A prosthetic forearm is a nylon shell with a quick-disconnect wrist at its front. This part joins the two for good, while the coupling's insert stays replaceable.

Datum: wrist axis, Y = 0 at the hand's base, positive toward the hand.

- Shell: front face at Y -7.5, outside 48.8 mm, bore 44.2 mm and 18 mm deep. Two grooves in the bore, 2 mm wide, at Y -12 and -17.
- Insert: 39.96 mm across, from Y -5.8 to -23. Four 3.9 mm round keys on a 17.5 mm radius, 45° off the main axes, reach Y -25.
- A lock ring, M42 x 1 and 3 mm thick, clamps the insert from the front at Y -5.8.
- The hand's 50 mm plate turns at Y -2.5.
- A 32 mm circuit board behind the insert must pass through.
- Loads: 152 N pull, 500 N push, 1 Nm twist.
- Sweat and rain; 120 a year.

Pull and push should pass by form; at the shell, glue alone holds the light twist. The piece is round apart from its key seats, so it is turned from 6061-T6, which stands sweat better than 7075.

A 50 mm band sits on the shell's front face and takes the 500 N push. It stops at Y -2.7, 0.2 mm short of the turning plate. Behind it a 44 mm sleeve enters the shell with 0.1 mm a side for epoxy. Three grooves, 0.6 mm deep, hold the glue; two face the shell's own grooves, so the hardened epoxy keys both parts. The wall under a groove is still 1.4 mm.

The insert slides into a 40 mm bore down to a 2 mm lip. The lip's 36 mm opening passes the board, and four milled notches in it take the keys. At the front, 3 mm of M42 x 1 thread runs out into a 42.2 mm relief.

The part in FreeCAD (millimetres):

```python
"""Lamination ring."""

import FreeCAD as App
import Part
from FreeCAD import Vector

LEAD_IN = 0.3
WRIST_D = 50
RING_Y, RING_BAND, SLEEVE_D, RING_END, RING_LIP = -2.7, -7.5, 44, -25, 36
BOND_GROOVE, BOND_GROOVES = (2, 0.6), (-12, -17, -22)
INSERT_D = 40
INSERT_END = -23
LOCK_D = 42
LOCK_RELIEF_D, LOCK_RELIEF_Y, KEY_D, KEY_R, KEYS = 42.2, (-7.3, -5.7), 4, 17.5, 4


def outline(*corners):
    """A face through corners (x, y)."""
    points = [Vector(x, y, 0) for x, y in corners]
    return Part.Face(Part.makePolygon(points + points[:1]))


def rod(d, at, way, length):
    return Part.makeCylinder(d / 2, length, Vector(*at), Vector(*way))


def turned(*profile):
    """Revolves corners (radius, place along the axis)."""
    return outline(*profile).revolve(Vector(0, 0, 0), Vector(0, 1, 0), 360)


def round_wrist(count, start=0):
    """Angles about the wrist axis, evenly spaced."""
    return [start + 360 / count * k for k in range(count)]


def wrist_keys(d):
    key = rod(d, (0, INSERT_END, KEY_R), (0, -1, 0), INSERT_END - RING_END)
    return [key.rotated(Vector(0, 0, 0), Vector(0, 1, 0), angle) for angle in round_wrist(KEYS, 45)]


r, sleeve, bore, lock, relief = WRIST_D / 2, SLEEVE_D / 2, INSERT_D / 2, LOCK_D / 2, LOCK_RELIEF_D / 2
seat, thread_end = LOCK_RELIEF_Y
collar = turned((lock, RING_Y), (r - LEAD_IN, RING_Y), (r, RING_Y - LEAD_IN), (r, RING_BAND + LEAD_IN), (r - LEAD_IN, RING_BAND), (sleeve, RING_BAND),
                (sleeve, RING_END + 0.5), (sleeve - 0.5, RING_END), (RING_LIP / 2, RING_END), (RING_LIP / 2, INSERT_END), (bore, INSERT_END),
                (bore, seat - LEAD_IN), (bore + LEAD_IN, seat), (relief, seat), (relief, thread_end), (lock, thread_end))
width, depth = BOND_GROOVE
for y in BOND_GROOVES:
    collar = collar.cut(turned((sleeve - depth, y - width / 2), (sleeve + depth, y - width / 2),
                               (sleeve + depth, y + width / 2), (sleeve - depth, y + width / 2)))
for key in wrist_keys(KEY_D):
    collar = collar.cut(key)

result = collar.removeSplitter()
Part.show(result)
```
